A small steel case under a simulator's deck holds the motion controller's circuit board and needs a removable cover, 40 a year. The case is 100 mm long and 124 mm wide outside, open at the top. Each 100 mm side stops 2 mm short of the rim and has two tapped M4 holes, 11 mm below the rim and 22 mm from the ends; sockets and cable holes fill the 124 mm end walls. The deck's underside is 31 mm above the rim. Only 24 V and less enters the case, and the cover carries nothing but has to keep out dust and dropped screws.

With no load to carry, 2 mm S235 is enough, laser cut, bent twice and powder coated. The lid is a plain channel: a top 100 mm long, with a 22 mm leg down each 100 mm side of the case.

The legs are 124 mm apart inside, so they lie against the case's walls. Their four 4.5 mm holes sit 13 mm below the lid's upper face, in line with the case's threads, and 9 mm of sheet remains below each hole's centre. The screws go in from the side, which leaves the top smooth and only 2 mm above the rim, well clear of the deck.

The ends have no flanges, so nothing hangs over the sockets. There is no earth screw, because no mains voltage enters the case.

The part in CadQuery (millimetres):

```python
"""Controller lid, drawn where it sits in the simulator: x runs outward from the simulator's middle, z up from the floor.
The case stands on z = RIM_Z; its own rim is at z = 134, and its ends are at x = 450 and 550."""

import cadquery as cq

CLEARANCE = {3: 3.4, 4: 4.5, 5: 5.5, 6: 6.6, 8: 9, 10: 11, 12: 13.5}
BEND_RADIUS = {2: 2, 3: 4, 4: 4, 6: 8}  # inside, by thickness
THIN = 2
UPWARD = (True, True, False)

RIM_Z = 82
CONTROLLER = (450, 550, 62, 52)

back, front, half, high = CONTROLLER
middle = (back + front) / 2
length = front - back
leg = 22
r = BEND_RADIUS[THIN]
bottom = RIM_Z + high + THIN - leg

# A U: its web on top, along x, with a leg on each side.
inside = (
    cq.Workplane("XY", origin=(middle, 0, bottom))
    .box(length, 2 * half, leg - THIN, centered=UPWARD)
    .edges("|X and >Z")
    .fillet(r)
)
lid = (
    cq.Workplane("XY", origin=(middle, 0, bottom))
    .box(length, 2 * (half + THIN), leg, centered=UPWARD)
    .edges("|X and >Z")
    .fillet(r + THIN)
    .cut(inside)
    .edges("|Y and <Z")
    .fillet(THIN)
)

# Clearance holes for the lid screws, through both legs
lid_screws = (
    cq.Workplane("XZ", origin=(middle, 0, RIM_Z + high - 11))
    .rarray(length - 2 * 22, 1, 2, 1)
    .circle(CLEARANCE[4] / 2)
    .extrude(half + THIN + 1, both=True)
)

result = lid.cut(lid_screws)
```
